Core of a rotating air chuck, 80 rpm. Lengths run from the bearing's front face, forward positive.

- Bearing inner ring: bore 115 mm, from 0 back to -28, with eight M8 threads on a 139 mm circle.
- Chuck gear: bore 80 mm, 25 mm wide, its rear face at 35. Its eight screws also reach the ring.
- The housing's opening round this joint is 186 mm wide.
- Through the middle runs a 32 mm pinion shaft, which swings as the jaws move. Its pinion's rear face, at 62, needs a thrust face.
- Behind, two air actuators are held by four M8 screws on 76 x 40 mm, with their seat at -33. Their joint reaction is up to 266 N m.
- Gear, bearing and pinion shaft must share one axis.
- Greased, in metal dust. 200 a year.

Three neighbours must run true to one another, so one turned piece carries them all. It is C45, turned from a sawn slug, with bearing seat and bore cut in one chucking.

- The tail, 115 mm less 0.03, centres the bearing and ends 5 mm behind it, so the actuators don't touch the ring.
- A flange of 160 mm, 35 mm thick, lies between ring and gear. Eight 9 mm holes let the gear's screws clamp all three. It clears the housing by 13 mm a side.
- The 80 mm nose centres the gear and ends at 61.8, so the pinion has 0.2 mm of play before it bears there.
- The 32 mm bore runs the whole 94.8 mm and guides the pinion shaft.
- Four M8 threads in the tail hold the actuators. At 17 kN each and friction of 0.12 they carry 4 x 17 x 0.12 x 43 = 350 N m.

The model, in FreeCAD:

```python
"""Rear spindle. z points forward, and the bearing's front face lies at z = -137."""

import math
import FreeCAD as App
import Part
from FreeCAD import Vector


def both(half, middle=0):
    return (middle - half, middle + half)


def turned(x, y, angle):
    c, s = math.cos(math.radians(angle)), math.sin(math.radians(angle))
    return (x * c - y * s, x * s + y * c)


def circle(diameter, count, start=0):
    return [turned(diameter / 2, 0, start + 360 * k / count) for k in range(count)]


PITCH = {8: 1.25}
CLEARANCE = {8: 9}
SLIP = 0.03
REAR_GEAR_Z = (-102, -77)
REAR_WALL_Z = (-137, -107)
REAR_BEARING = (115, 178, 240, 28)  # bore, roller circle, outside, width
REAR_TAIL = REAR_WALL_Z[0] - REAR_BEARING[3] - 5
RACK_Z = (-59, -75)
REAR_FLANGE = 160
REAR_PILOT = 80
REAR_NOSE = RACK_Z[1] - 0.2
CENTRE_JOURNALS = (20, 32)

# Cap screws: diameter, length, height of the seat, places
ACTUATOR_SCREWS = (8, 80, REAR_TAIL - 66, [(x, y) for x in both(38) for y in both(20)])
REAR_GEAR_SCREWS = (8, 65, REAR_GEAR_Z[1] - 10, circle(139, 8, 22.5))


def disc(diameter, z0, z1, at=(0, 0)):
    """A cylinder from z0 to z1 at the place."""
    return Part.makeCylinder(diameter / 2, abs(z1 - z0), Vector(at[0], at[1], min(z0, z1)))


def drill(screws):
    """Clearance holes, for screws that point down from their seats."""
    d, length, seat, points = screws
    return [disc(CLEARANCE[d], seat - length, seat, p) for p in points]


def tap(screws):
    """Tapped holes, to three pitches past the tips of screws that point up."""
    d, length, seat, points = screws
    return [disc(d, seat, seat + length + 3 * PITCH[d], p) for p in points]


spindle = disc(REAR_BEARING[0] - SLIP, REAR_TAIL, REAR_WALL_Z[0])
spindle = spindle.fuse(disc(REAR_PILOT - SLIP, REAR_WALL_Z[0], REAR_NOSE)).removeSplitter()  # centres the gear, and takes the pinions' thrust
ends = [
    e for e in spindle.Edges
    if isinstance(e.Curve, Part.Circle)
    and min(abs(e.CenterOfMass.z - z) for z in (REAR_TAIL, REAR_NOSE)) < 0.01
]
spindle = spindle.makeChamfer(1.5, ends)
spindle = spindle.fuse(disc(REAR_FLANGE, REAR_WALL_Z[0], REAR_GEAR_Z[0])).removeSplitter()
spindle = spindle.cut(disc(CENTRE_JOURNALS[1], REAR_TAIL, 0))
spindle = spindle.cut(drill(REAR_GEAR_SCREWS))
spindle = spindle.cut(tap(ACTUATOR_SCREWS))

result = spindle.removeSplitter()
Part.show(result)
```
